One half of a toy car's bonnet swings up and forward to become a robot's foot. Design the left half. Take x outward from the centre line, y forward from the rear axle, z above ground.

The opening it closes in the nose has its outer edge at x = 27.6 as far as y = 78.2, then slants to x = 20.2, y = 86.2. From there a slot, x = 6.8 to 20.2, runs on to y = 100.2. Inboard of the slot the front edge is at y = 88. The other half meets it at x = 0, and the windscreen ends at y = 51. Ahead of the windscreen stands the leg's knee guard, from x = 7.7 to 19.7 and y = 54.5 to 59.4, up to z = 45.4. Its front leans back: above z = 43.8 it reaches no further than y = 58.3.

The surface continues the nose: at the centre line z is 46.8 at y = 66, 43 at y = 82 and 37.8 at y = 98.

- The leg has a springy fork with a 4.2 mm gap centred on x = 13.7, and a 2 mm pin at y = 95, z = 33.4.
- Open 71°, the foot must stop on a face of the leg at y = 90.5, z = 23.4.
- Closed, it can rest on the leg's rim at z = 39.4, near y = 70.
- Friction must hold 23 mN m from the robot's weight.
- 200,000 a year.

The hinge has to sit at the front, in the slot, so the panel gets a narrow tongue there. It ends at y = 98.2, and the 2 mm left in the slot is its room to turn.

Under the tongue hangs a hub with pads 5.6 mm across and 4.45 mm wide. They force the 4.2 mm fork open, and that pinch holds the foot. A gusset runs from the hub back under the skin, because the toe's load bends the panel just there. From the hub's pin a tail reaches out almost 12 mm and meets the leg at 71°.

The front edges on either side of the tongue would strike the nose as the panel tips. They are therefore undercut, sloping back by 0.75 mm per mm of depth. A small rib at y = 70 rests on the leg's rim and keeps the closed panel flush. The rear edge runs from y = 54 at the side to 65 at the middle, which leaves a gap before the windscreen. The knee guard stands in that gap and would strike a longer panel.

It is moulded in ABS, 1.4 mm thick, with one slide for the pin's hole.

The part in build123d (millimetres):

```python
"""Left bonnet panel. Here x runs to the car's right, so the finished part lies at negative x."""

import math
from functools import cache
from build123d import *

DRAFT = math.tan(math.radians(1))
RIB = 1.1
BONNET_WALL = 1.4
SEAM = 0.2                                      # half the gap between panels
PLAY = 0.05                                     # at a stop
PIN_FREE = 2.2
PINCH = 0.25
NOSE_ROWS = [
    (48, (-2, 47), (24, 44.4), (27, 43), (30.5, 43.8), (34.2, 42.6), (35.4, 37), (36.2, 25), (35.8, 12), (33.8, 2)),
    (66, (-2, 46.8), (21.5, 45), (25.5, 43.6), (30, 45.4), (34.6, 43.8), (36, 37), (36.6, 25), (36, 12), (34, 2)),
    (82, (-2, 43), (18, 41.8), (23.5, 41.4), (29.5, 43.4), (34.6, 41.6), (36.2, 35), (36.7, 25), (36.1, 12), (34, 2)),
    (98, (-2, 37.8), (14, 36.8), (22, 36), (28.5, 36.9), (33.6, 35), (35.4, 29), (36, 21), (35.4, 12), (33.4, 2)),
    (118, (-2, 29.5), (10, 28.8), (19, 27.4), (25, 26.4), (30, 24.5), (31.8, 20.5), (32.6, 15.5), (32.2, 9.5), (30.8, 2))]
NOSE_BLENDS = [0.8, 2, 3, 4, 4, 6, 4]
TONGUE_IN = 7
TONGUE_OUT = 20
TONGUE_END = 98.2
BONNET_BEVEL, BONNET_LEVEL, BONNET_SETBACK = 0.75, 41.4, 1.5   # its front edges are undercut below this height, to swing clear
BONNET_EDGE = [(TONGUE_IN, 87.6), (TONGUE_OUT, 86), (27.4, 78)]
BONNET_REAR = [(27.4, 54, 1), (14, 62, 12), (SEAM, 65, 1)]
HIP_X = 12.5
TONGUE = 1.85
FORK = 2.1
THIGH_IN = -3.4
THIGH_OUT = 5.8
SHIN = [(72.8, 8.6, 1), (104, 9.8, 2), (106.6, 15.5, 3), (103.6, 24, 3), (85.4, 24, 2), (83.6, 33.6, 3), (76, 39.4, 4), (55, 39.4, 2.3)]
FOOT_PIVOT = (95, 33.4)
FOOT_LUG = 2.3
FOOT_REST = 70
ANKLE_PAD = 5.6                                 # the foot's pads, whose friction in the fork carries the load on the toe
FOOT_TAIL = (10.4, -36, 1.4)                    # reach, angle and end radius of the tail that stops the open foot


def toward(point, length, angle):
    return point[0] + length * math.cos(math.radians(angle)), point[1] + length * math.sin(math.radians(angle))


THIGH_MID = (THIGH_IN + THIGH_OUT) / 2
LEG_X = HIP_X + THIGH_MID


def spot(axis, s, a, b):
    return Vector({"x": (s, a, b), "y": (a, s, b), "z": (a, b, s)}[axis])


def both_sides(half):
    """A half outline, followed by its mirror image in a = 0."""
    return [*half, *((-p[0], *p[1:]) for p in reversed(half) if p[0])]


def square(a0, b0, a1, b1, r=0):
    return [(a0, b0, r), (a1, b0, r), (a1, b1, r), (a0, b1, r)]


def corners(points):
    """For each corner: its place, the ways in and out, the step that sets it 1 mm inward, and the tangent of half its turn."""
    p = [Vector(q[0], q[1]) for q in points]
    hand = math.copysign(1, sum(a.cross(b).Z for a, b in zip(p, p[1:] + p[:1])))
    for before, here, after in zip(p[-1:] + p, p, p[1:] + p[:1]):
        u, v = (here - before).normalized(), (after - here).normalized()
        yield here, u, v, Vector(0, 0, hand).cross(u + v) / (1 + u.dot(v)), hand * u.cross(v).Z / (1 + u.dot(v))


def outline(axis, s, points, inset=0):
    """A closed outline through corners (a, b) or (a, b, radius), set in by inset."""
    ends, edges = [], []
    for point, (here, u, v, inward, turn) in zip(points, corners(points)):
        if abs(turn) < 1e-9:
            continue
        r = max(point[2] - math.copysign(1, turn) * inset, 0.1) if len(point) > 2 and point[2] else 0
        here = here + inward * inset
        ends.append([spot(axis, s, q.X, q.Y) for q in (here - u * r * abs(turn), here + v * r * abs(turn), u)])
    for (start, end, way), (following, _, _) in zip(ends, ends[1:] + ends[:1]):
        if (end - start).length > 1e-6:
            edges.append(Edge.make_tangent_arc(start, way - spot(axis, s, 0, 0), end))
        edges.append(Edge.make_line(end, following))
    return Wire(edges)


def belt(axis, s, circles, inset=0):
    """The outline drawn taut round circles (a, b, radius), which are listed anticlockwise."""
    runs, edges = [], []
    for (a0, b0, r0), (a1, b1, r1) in zip(circles, circles[1:] + circles[:1]):
        angle = math.atan2(b1 - b0, a1 - a0) - math.acos((r0 - r1) / math.hypot(a1 - a0, b1 - b0))
        runs.append([spot(axis, s, a + (r - inset) * math.cos(angle), b + (r - inset) * math.sin(angle)) for a, b, r in ((a0, b0, r0), (a1, b1, r1))])
    for (start, end), (following, _) in zip(runs, runs[1:] + runs[:1]):
        edges += [Edge.make_line(start, end), Edge.make_tangent_arc(end, end - start, following)]
    return Wire(edges)


def prism(axis, points, *levels, form=outline):
    """An outline carried along the axis through levels: s, or (s, inset) for draft and chamfers."""
    if len(levels) == 2 and not any(isinstance(level, tuple) for level in levels):
        return Solid.extrude(Face(form(axis, levels[0], points)), spot(axis, levels[1] - levels[0], 0, 0))
    levels = [level if isinstance(level, tuple) else (level, 0) for level in levels]
    return Solid.make_loft([form(axis, s, points, inset) for s, inset in levels], ruled=True)


def turned(axis, centre, *profile):
    """A round body about centre, through (diameter, s)."""
    points = [spot(axis, s, centre[0] + d / 2, centre[1]) for d, s in [(0, profile[0][1]), *profile, (0, profile[-1][1])]]
    return Solid.revolve(Face(Wire.make_polygon(points)), 360, Axis(points[0], spot(axis, 1, 0, 0)))


def rod(axis, centre, d, start, end):
    return turned(axis, centre, (d, start), (d, end))


def between(rows, s):
    """The points of a table of sections at station s, and how fast they move, on smooth curves through its rows."""
    k = min(max(sum(row[0] <= s for row in rows) - 1, 0), len(rows) - 2)
    chord = lambda i, j: (Vector(rows[i + 1][j]) - Vector(rows[i][j])) / (rows[i + 1][0] - rows[i][0])
    slope = lambda i, j: (chord(max(i - 1, 0), j) + chord(min(i, len(rows) - 2), j)) / 2
    h = rows[k + 1][0] - rows[k][0]
    t = (s - rows[k][0]) / h
    for j in range(1, len(rows[0])):
        p, q, c = slope(k, j), slope(k + 1, j), chord(k, j)
        u, v = 3 * c - 2 * p - q, p + q - 2 * c
        yield Vector(rows[k][j]) + (p + u * t + v * t * t) * t * h, p + u * 2 * t + v * 3 * t * t


def hull(axis, rows, blends, back, wall=0, whole=False, count=11):
    """A sculpted body, lofted through rows (s, point, point, ...). Each inner corner is blended over its length in blends;
    back closes the sections; whole mirrors them in a = 0; wall sets the skin in (or out, if negative)."""
    if whole:
        rows, blends = [(row[0], *both_sides(row[1:])) for row in rows], [*blends, *blends[::-1][not rows[0][-1][0]:]]
    sections = []
    for i in range(count):
        s = rows[0][0] + (rows[-1][0] - rows[0][0]) * i / (count - 1)
        points, rates = zip(*between(rows, s))
        skin, lengths = [], []
        for k, ((here, u, v, inward, turn), rate) in enumerate(zip(corners([*((p.X, p.Y) for p in points), *back]), rates)):
            if k in (0, len(points) - 1):
                way = u if k else v
                inward = (inward - way * inward.dot(way)).normalized()
            else:
                lengths.append(max(blends[k - 1] - wall * turn, 0.3 * blends[k - 1]))
            skin.append(spot(axis, s, *list(here + inward * wall * math.hypot(1, rate.dot(inward.normalized())))[:2]))
        edges, start = [], skin[0]
        for before, here, after, length in zip(skin, skin[1:], skin[2:], lengths):
            a, b = (here + (q - here) * (0.47 * math.tanh(length / 0.47 / (q - here).length)) for q in (before, after))
            edges += [Edge.make_line(start, a), *([Edge.make_bezier(a, here, b)] if length else [])]
            start = b
        rest = [start, skin[-1], *(spot(axis, s, *p) for p in back), skin[0]]
        sections.append(Wire(edges + [Edge.make_line(p, q) for p, q in zip(rest, rest[1:])]))
    return Solid.make_loft(sections)


def rib(x0, y0, x1, y1, root, top):
    """A rib along z, of the given plan at its top."""
    return prism("z", square(x0, y0, x1, y1), (root, -0.6 * DRAFT * abs(top - root)), (top, 0))


def lug(circles, x0, x1, root, tip):
    """A cheek for pins along x: circles (y, z, radius) give its side view; it thickens from z = tip to z = root."""
    return prism("x", circles, x0 - 1, x1 + 1, form=belt) & rib(x0, circles[0][0] - 30, x1, circles[0][0] + 30, root, tip)


def pads(x, place, d):
    """The two faces of a tongue at x that spread its fork, with a cone to lead them in."""
    half = FORK + PINCH / 2
    return turned("x", place, (d - 0.7, x - half), (d, x - TONGUE), (d, x + TONGUE), (d - 0.7, x + half))


@cache
def nose_top(wall):
    return hull("y", NOSE_ROWS, NOSE_BLENDS, [(-2, 2)], wall)


def foot_tail():
    """The side view of the foot's hub, with the tail that meets the shin when it is open."""
    reach, angle, r = FOOT_TAIL
    return [(*FOOT_PIVOT, FOOT_LUG + 0.8), (*toward(FOOT_PIVOT, reach, angle), r)]


@cache
def make_right_bonnet():
    """The bonnet panel swings forward on its tongue and is the foot."""
    (_, y0), *outer = BONNET_EDGE
    plans = []
    for z in (33, 48):
        bevel = BONNET_BEVEL * (z - BONNET_LEVEL)
        plans.append(outline("z", z, [(SEAM, y0 + bevel), (TONGUE_IN, y0 + bevel), (TONGUE_IN, TONGUE_END), (TONGUE_OUT, TONGUE_END), *((x, y + bevel - back) for (x, y), back in zip(outer, (0, BONNET_SETBACK))), *BONNET_REAR]))
    y, z = FOOT_PIVOT
    gusset = [(y, z, FOOT_LUG + 0.2), (y, 42, FOOT_LUG + 0.3), (FOOT_REST + 6, 45.4, 3.4)]
    hub, land = ([(y, z, r), (y, z + 8, r + 0.2)] for r in (TONGUE_END - y - 0.15, ANKLE_PAD / 2 + 0.05))
    half = FORK + PINCH / 2
    with BuildPart() as bonnet:
        add(Solid.make_loft(plans, ruled=True) & nose_top(0))
        add(nose_top(BONNET_WALL), mode=Mode.SUBTRACT)
        rest = rib(LEG_X - 3, FOOT_REST - RIB / 2, LEG_X + 3, FOOT_REST + RIB / 2, 48, SHIN[-1][1] + PLAY)
        lugs = [lug(gusset, LEG_X - 1, LEG_X + 1, 48, 30), lug(hub, LEG_X - TONGUE + 0.15, LEG_X + TONGUE - 0.15, 48, 24), lug(land, LEG_X - half, LEG_X + half, 48, z) + pads(LEG_X, FOOT_PIVOT, ANKLE_PAD)]
        add([part & nose_top(0.5) for part in (rest, *lugs)])
        add(lug(foot_tail(), LEG_X - TONGUE + 0.15, LEG_X + TONGUE - 0.15, 48, 24))
        add(rod("x", FOOT_PIVOT, PIN_FREE, TONGUE_IN, TONGUE_OUT), mode=Mode.SUBTRACT)
    return bonnet.part


right = make_right_bonnet()

with BuildPart() as part:
    mirror(right, about=Plane.YZ)

result = part.part
```
